- Closes the blind end of a double-acting cylinder that shuts a grapple's jaws. It is permanent and never opened.
- Datum: the end of the barrel's wall; inward is positive.
- Barrel: S355, 90 mm bore, 110 mm outside. Its end is bevelled from 92 mm across at the datum to the full outside at 6 mm.
- An oil port, 6 mm across, is centred at 17 mm in the bore.
- The piston's 50 mm hub must land on this part at 8 mm, and pushes with up to 115 kN when the jaws are held open.
- Pressure: 240 bar over the whole bore, 153 kN, for at least 100,000 cycles.
- Yearly need: 300.

The base must carry 153 kN into the barrel and give the piston a firm stop. It is turned from S355, which welds readily to a barrel of the same steel.

A spigot of 89.6 mm enters the bore by 8 mm. Its face is the piston's stop, and it ends 6 mm before the oil port's edge. It also centres the base and backs the weld. The rim is bevelled to mirror the barrel's end, so the two form a groove down to the spigot and the weld goes through the whole 10 mm wall. Over that wall's 3,140 mm² the pressure gives 49 MPa.

The middle is 20 mm thick. As a round plate under 24 MPa it sees 0.75 × 24 × 45² / 20² = 91 MPa if its edge is held rigid, and about 150 MPa if the edge is free to tilt. The real value lies between. The outer face tapers to 84 mm.

The model, in FreeCAD:

```python
"""Cylinder base. Z points into the barrel from the outer face; the brief's datum, the end of the barrel's wall, is at Z = 12."""

import FreeCAD as App
import Part
from FreeCAD import Vector

WELD_GAP = 0.4
EDGE = 1
BORE = 90
BARREL_D = 110
WELD_BEVEL = 6
BASE_FACE, BASE_END = 84, 20
BARREL_Z = 12

spigot = (BORE - WELD_GAP) / 2

# base and barrel are bevelled down to the spigot, which backs a weld through the whole wall
profile = Part.makePolygon([
    Vector(0, 0, 0),
    Vector(BASE_FACE / 2, 0, 0),
    Vector(BARREL_D / 2, 0, BARREL_Z - WELD_BEVEL),
    Vector(BORE / 2 + EDGE, 0, BARREL_Z),
    Vector(spigot, 0, BARREL_Z),
    Vector(spigot, 0, BASE_END),
    Vector(0, 0, BASE_END),
    Vector(0, 0, 0),
])
base = Part.Face(profile).revolve(Vector(0, 0, 0), Vector(0, 0, 1), 360)

result = base
Part.show(result)
```
